The last housing of a robot arm swings in a fork 74 mm wide and holds the motor that turns the tool. Measure from the point where the swing axis and the tool axis cross. The tool motor's flange seats at 47 mm, with six M3 screws on a 62 circle; its body is 52 in diameter back to -2.5, then 38 back to -25. On one side the swing gear's 60 mm output has its face at 34, with six M4 threads 8 deep on a 50 circle and a 4 mm pin. On the other, a hollow 16 mm pivot is pressed in and brings the motor's leads. The fork's root is 70 mm away. Its cheek on the pivot's side has six 9 mm holes on a 50 circle, which line up with the gear's screws when the housing is turned to suit. The swing drive peaks at 54 N m. Sixty a year.

Bores on two crossing axes must meet squarely, so I mill the housing from a block of 6061 in three set-ups, and two short ones for the zero marks on its flanks. A casting would need the same cuts.

The body is 72 mm wide, which leaves 1 mm at each cheek of the fork. Its back corners are rounded to 20 mm and swing well inside the root.

The motor's bore is 52.04 mm, then 46 round the brake, with an 8 mm wall behind. An 11.5 mm groove beside the bore leads the wires past the motor.

The gear's output sits in a 2 mm recess. Its screws can't come from the gear's side, so they go in through six 7.5 mm holes in the opposite wall and across the empty bore, before the motor is fitted. Their heads bear on 5 mm of metal. They are of class 12.9, and at about 6.5 kN each they hold 6 x 6,500 x 0.15 x 0.025 = 146 N m by friction.

The model, in OpenSCAD:

```openscad
/*
Wrist. Its own z runs along J6, the tool axis, and its y along J5, the swing axis, with J5's gear toward -y.

It is screwed to that gear's output from inside, before J6's motor goes in.
*/

$fn = 96;
eps = 0.01;

PITCH_3 = 0.5;
CLEAR_4 = 4.5;
CAP_HEAD_4 = 7;
PLAY = 0.04;
MARK = 3.5;  // zero marks of the arm
MARK_DEPTH = 2;
SEAT_LEAD = 0.5;

PILOT = 2;
SMALL_CAN = 52;

// J5's gear
G17_HUB = 60;  // diameter of the output
G17_OUT = [50, 6];  // output: circle, count
G17_DOWEL = [4, 10];  // diameter and length; half of it stands in the output

// J6's gear
G14_BOLTS = [62, 3, 6];  // outer ring: circle, thread, count
G14_REACH = 5 + 23;  // from the housing's face to the output face

HAND = 85;
WRIST_HALF = 36;
WRIST_FACE = HAND - 10 - G14_REACH;
WRIST_BACK = -38;
WRIST_PILOT = SMALL_CAN + PLAY;
WRIST_ROOM = 46;
WRIST_FLOORS = [-8, -30];
WRIST_NOSE = 71;
WRIST_SHOULDER = 34;
WRIST_R = 20;
WRIST_SEAT = -29;  // of the output screws' heads
WRIST_GROOVE = [[0, 24, WRIST_FACE], 11.5, 59];  // the way of J6's leads past its can
TRUNNION_FOOT = 16;


// Down from the origin, and open at the top.
module drill(d, depth) {
    translate([0, 0, -depth]) cylinder(d = d, h = depth + eps);
}

// Blind threads, with the core hole `run_out` pitches deeper.
module tap(d, pitch, depth, run_out = 3) {
    drill(d, depth);
    drill(d - pitch, depth + run_out * pitch);
}

// A dimple that lines up with its fellow on the next link when the axis stands at zero.
module zero_mark() {
    drill(MARK, MARK_DEPTH);
}

module circle_of(pcd, count) {
    for (k = [0 : count - 1])
        rotate([0, 0, 360 * k / count]) translate([pcd / 2, 0, 0]) children();
}

module wrist_side() {
    hull() {
        for (side = [-1, 1])
            translate([side * (WRIST_HALF - WRIST_R), WRIST_BACK + WRIST_R]) circle(r = WRIST_R);
        translate([-WRIST_HALF, 0]) square([2 * WRIST_HALF, WRIST_SHOULDER]);
    }
}

module wrist() {
    difference() {
        union() {
            rotate([90, 0, 0]) linear_extrude(2 * WRIST_HALF, center = true) wrist_side();
            cylinder(d = WRIST_NOSE, h = WRIST_FACE);
        }

        // J6's motor, with a lead into its seat
        translate([0, 0, WRIST_FACE]) {
            drill(WRIST_PILOT, WRIST_FACE - WRIST_FLOORS[0]);
            drill(WRIST_ROOM, WRIST_FACE - WRIST_FLOORS[1]);
            translate([0, 0, -2 * SEAT_LEAD])
                cylinder(r1 = WRIST_PILOT / 2 - SEAT_LEAD,
                         r2 = WRIST_PILOT / 2 + SEAT_LEAD + eps,
                         h = 2 * SEAT_LEAD + eps);
        }
        translate(WRIST_GROOVE[0]) drill(WRIST_GROOVE[1], WRIST_GROOVE[2]);

        // J6's gear
        translate([0, 0, WRIST_FACE])
            circle_of(G14_BOLTS[0], G14_BOLTS[2]) tap(G14_BOLTS[1], PITCH_3, 7);

        // J5's output, its screws and its dowel
        translate([0, -WRIST_HALF, 0]) rotate([90, 0, 0]) drill(G17_HUB + PLAY, PILOT);
        translate([0, WRIST_HALF, 0]) rotate([-90, 0, 0])
            circle_of(G17_OUT[0], G17_OUT[1]) {
                drill(CAP_HEAD_4 + 0.5, WRIST_HALF - WRIST_SEAT);
                drill(CLEAR_4, 2 * WRIST_HALF + eps);
            }
        translate([0, PILOT - WRIST_HALF, -G17_OUT[0] / 2]) rotate([90, 0, 0])
            drill(G17_DOWEL[0], G17_DOWEL[1] / 2 + 2);

        // trunnion
        translate([0, WRIST_HALF, 0]) rotate([-90, 0, 0])
            drill(TRUNNION_FOOT, WRIST_HALF - WRIST_ROOM / 2);

        translate([-WRIST_HALF, WRIST_HALF - 6, 0]) rotate([0, -90, 0]) zero_mark();
        translate([WRIST_HALF, 0, WRIST_SHOULDER - 6]) rotate([0, 90, 0]) zero_mark();  // for J6, with the tool flange's dowel
    }
}

wrist();
```
